The front housing of a bench robot carries its touch screen and emergency stop. Datum: machine centre x = 0, the seam with the side covers y = 0 (front is negative), bench z = 0.

- **Base plate:** 6.35 mm thick, top at z 16.35, front edge at y -92. It is 310 mm wide ahead of y -56 and 320 mm behind. Four M4 screws rise through it at x ±146, y -12 and -62.
- **Side covers:** 320 mm wide, top at z 88, upper side edges rounded to 6.5 mm; match them and leave 0.3 mm.
- **Screen,** on the centre line: bezel 98 x 82, body 80 x 70 and 18 deep with its socket, four M3 studs 7 long at ±45 and ±26.
- **Stop,** at x 100: 16 mm thread, 45 mm disc, 34 deep. It is struck by hand.
- **Room:** forward to y -110; a moving table passes overhead at z 121, and the tips of its screws at z 119.

Operators stand in front of it, in a dusty laboratory. Make 40 a year.

A sloping panel has to hold an 82 mm bezel below a top edge at 88 mm. From a nose at z 22 a slope of 46° gives 66 / sin 46° = 92 mm, of which 84 mm stays flat between the rounded edges. At 60° there would be only 76 mm.

At this number I print the wedge in PA12 and paint it, so posts and ribs come in the same piece without a mould. The wall is 3 mm, which leaves the 7 mm studs enough length for washer and nut.

Ribs 2.5 mm thick run beside the screen and on both sides of the stop, where the hand strikes. Four 11 mm posts, each tied to the side wall by a web, stand on the base plate and take threaded inserts in 5 mm holes.

The skirt hangs to z 13, just outside the base plate's front edge, and hides the joint.

CAD program (CadQuery, mm):

```python
"""Console."""

import math
import cadquery as cq

HALF = 160  # half the width
SEAM = 0.3  # gap between neighbouring covers
FOOT_H = 10
BASE_T = 6.35
DECK = FOOT_H + BASE_T
BASE_STEP = -56
COVER_TOP = 88
SLOPE = 46  # of the panel
NOSE_Y, NOSE_Z, NOSE_FOOT = -97, 22, 13
CONSOLE_WALL, CONSOLE_R = 3, 6.5
PANEL = cq.Plane(
    origin=(0, NOSE_Y, NOSE_Z),
    xDir=(1, 0, 0),
    normal=(0, -math.sin(math.radians(SLOPE)), math.cos(math.radians(SLOPE))),
)
SCREEN_AT = (0, 46)
SCREEN_BODY = (80, 70, 12)
SCREEN_SCREWS = [(x, y) for x in (-45, 45) for y in (-26, 26)]  # studs behind the bezel
STOP_AT = (100, 52)
STOP_HOLE = 16.2
CONSOLE_RIBS = (-62, 62, STOP_AT[0] - 18, STOP_AT[0] + 18)  # beside the screen and the stop
CONSOLE_SCREWS = [(x, y) for x in (-146, 146) for y in (-12, -62)]
CLEAR = {2: 2.4, 2.5: 2.9, 3: 3.4, 4: 4.5, 5: 5.5}  # ISO 273 medium


def block(x0, x1, y0, y1, z0, z1):
    return cq.Workplane("XY").box(abs(x1 - x0), abs(y1 - y0), abs(z1 - z0)).translate(
        ((x0 + x1) / 2, (y0 + y1) / 2, (z0 + z1) / 2)
    )


def console_skin(wall=0):
    """The console's wedge; with wall, the room inside it, which is open below and behind."""
    s, c = math.sin(math.radians(SLOPE)), math.cos(math.radians(SLOPE))
    nose, top, back, low = NOSE_Y + wall, COVER_TOP - wall, -SEAM + wall, NOSE_FOOT - wall
    knee = NOSE_Z + wall * (s - 1) / c
    return (
        cq.Workplane("YZ")
        .workplane(offset=-(HALF - wall))
        .polyline([(nose, low), (back, low), (back, top), (nose + (top - knee) * c / s, top), (nose, knee)])
        .close()
        .extrude(2 * (HALF - wall))
        .edges("|X and (not >Y) and (not <Z)")
        .fillet(CONSOLE_R + 3 - wall)
        .faces("<X or >X")
        .edges("(not >Y) and (not <Z)")
        .fillet(CONSOLE_R - wall)
    )


posts = (
    cq.Workplane("XY")
    .workplane(offset=DECK)
    .pushPoints(CONSOLE_SCREWS)
    .circle(11 / 2)
    .extrude(COVER_TOP)
)
for x, y in CONSOLE_SCREWS:
    posts = posts.union(block(x, math.copysign(HALF, x), y - 1.5, y + 1.5, DECK, COVER_TOP))
for x in CONSOLE_RIBS:
    rib = (
        cq.Workplane("YZ")
        .workplane(offset=x - 1.25)
        .polyline([
            (NOSE_Y, DECK),
            (NOSE_Y + 14, DECK),
            (-30, COVER_TOP - 14),
            (-SEAM, COVER_TOP - 10),
            (-SEAM, COVER_TOP),
            (NOSE_Y, COVER_TOP),
        ])
        .close()
        .extrude(2.5)
    )
    posts = posts.union(rib)
posts = posts.intersect(console_skin(1))

screw_holes = (
    cq.Workplane("XY")
    .workplane(offset=DECK)
    .pushPoints(CONSOLE_SCREWS)
    .circle(5 / 2)
    .extrude(9)
)
panel_openings = (
    cq.Workplane(PANEL)
    .moveTo(*SCREEN_AT)
    .rect(SCREEN_BODY[0] + 0.8, SCREEN_BODY[1] + 0.8)
    .pushPoints([(SCREEN_AT[0] + x, SCREEN_AT[1] + y) for x, y in SCREEN_SCREWS])
    .circle(CLEAR[3] / 2)
    .moveTo(*STOP_AT)
    .circle(STOP_HOLE / 2 + 0.1)
    .extrude(-CONSOLE_WALL)
)
console = (
    console_skin()
    .cut(console_skin(CONSOLE_WALL))
    .union(posts)
    .cut(block(-HALF - 1, HALF + 1, BASE_STEP - SEAM, 1, 0, DECK))
    .cut(screw_holes)
    .cut(panel_openings)
)

result = console
```
